Twin rear wheels run on a fixed axle through an upright steering post. Spacers keep the wheels and their bearings in place along that axle.

The axle is 24.98 mm in diameter and the post 50 mm round. Each wheel has two 6205 bearings: 25 mm bore, 15 mm wide, inner ring 33.6 mm outside. Their seats in the hub leave 25 mm between them. The tyre is 82 mm wide, centred on the hub, and must clear the post by at least 10 mm.

An M8 screw at each axle end clamps the whole row with about 17 kN. One spacer stands between post and inner bearing, one between the two bearings. Wet sites. Four to a machine, 240 a year, and one size for both places if possible.

Between the bearings the length is set at 25 mm. The same 25 mm beside the post, standing on a spot face 1 mm deep, puts the wheel's centre 76.5 mm out, and leaves 10.5 mm between tyre and post. One spacer therefore does both jobs.

It may touch only the inner rings, so its outside is 32 mm, below their 33.6. The bore is 25.3 mm and slides freely over the axle. With 0.5 mm chamfers on all edges, about 210 mm² of end face remains, and 17 kN presses it with 80 MPa.

I turn it from C45 tube and zinc-plate it. Tube leaves little to bore out.

Against a plain round post the flat end would touch only on two short lines, each 2.35 mm long. There 17 kN gives some 2300 MPa by Hertz's formula, and C45 yields at about 300, so the end would sink in and the clamping slacken. I therefore ask the designer of the post, also of C45, for a spot face on each side, 34 mm across and 1 mm deep. That makes a flat 14 mm wide, on which the spacer bears with about 69 mm² and 250 MPa. The row is then 208 mm long from end to end, so I ask the axle's designer to take 1 mm off each end, down to 207 mm in all, or the screws would clamp on the axle and not on the row. The faces will still bed in a little, so the end screws should be checked after the first hours. The model below holds only the spacer.

The model, in CadQuery:

```python
"""Axle spacer."""

import cadquery as cq

SPACER_L = 25
LINK_PIN = 25


def ring(bore, outside, z0, z1, edge=0):
    """A sleeve, with all four edges chamfered if edge is given."""
    sleeve = (
        cq.Workplane("XY", origin=(0, 0, z0))
        .circle(outside / 2)
        .circle(bore / 2)
        .extrude(z1 - z0)
    )
    if edge:
        sleeve = sleeve.faces("<Z or >Z").edges().chamfer(edge)
    return sleeve


result = ring(LINK_PIN + 0.3, 32, 0, SPACER_L, 0.5)
```
